Stopper for the water tank of a robot mop. The owner takes it out with bare, often wet fingers before most runs. Heights are from the tank's top face.

- Filling hole: 18 mm at the top, narrowing by 3 degrees a side, 4.5 mm deep.
- A recess 12.6 wide and 1.4 deep runs from the hole to 23 mm from its axis. Beyond and below it is a pocket for a fingertip, 5.2 deep, from 11.5 to 39 mm from the axis.
- The drawer slides in through an opening whose upper edge lies only 0.4 mm above the tank; the ceiling behind it is 3.5 mm above. So nothing may stand up.
- A small pump draws the water out at the bottom, so air has to get in.
- Clean water at room temperature, perhaps with a little floor cleaner.
- 50,000 a year.

A tapered rubber stopper seals without threads or a separate ring. I take silicone, which stays soft and doesn't mind water or cleaner.

The plug is 18.6 mm at the top with the same 3 degree taper as the hole, so it's squeezed by 0.3 mm a side all the way down. It's 6 mm long and hollowed from above, with a wall of about 2 mm that gives enough to go in with one thumb.

A tab, 12 wide and 1.4 thick, fills the recess and lies flush. It reaches 23 mm from the axis, over the finger pocket, so a fingertip gets under it and peels the plug out. Nothing stands above the tank, so the plug, once pressed fully in, clears the opening's edge by 0.4 mm. Left standing higher than that, it catches there.

A hole of 1.3 mm in the plug's floor lets air follow the water. The price is a few drops if the tank is turned over. The shape has no undercut, so it's pressed in a simple two-part mould, with the flash at its top edge.

The part in FreeCAD (millimetres):

```python
"""Fill plug."""

import math
import FreeCAD as App
import Part
from FreeCAD import Vector


def slope(angle):
    return math.tan(math.radians(angle))


FILL_D = 18
FILL_TAB = (12, 23, 1.4)  # width, reach from the plug's axis, thickness


def peg(d, z0, z1, draft):
    """A round post or core pin, d across at z0 and drafted toward z1."""
    height = abs(z1 - z0)
    return Part.makeCone(d / 2, d / 2 - height * slope(draft), height, Vector(0, 0, z0), Vector(0, 0, z1 - z0))


def make_fill_plug():
    """It is peeled out by its tab."""
    width, reach, thick = FILL_TAB
    tab = Part.makeBox(width, reach, thick, Vector(-width / 2, -reach, -thick))
    tab = tab.makeFillet(3, [e for e in tab.Edges if e.BoundBox.ZLength > thick / 2])
    plug = peg(FILL_D + 0.6, 0, -6, 3).fuse(tab).removeSplitter()
    plug = plug.cut(peg(FILL_D - 3.4, 0, -4.2, 3))
    plug = plug.cut(Part.makeCylinder(1.3 / 2, 6 - 4.2, Vector(4, 0, -6)))  # breather
    return plug.removeSplitter()


result = make_fill_plug()
Part.show(result)
```
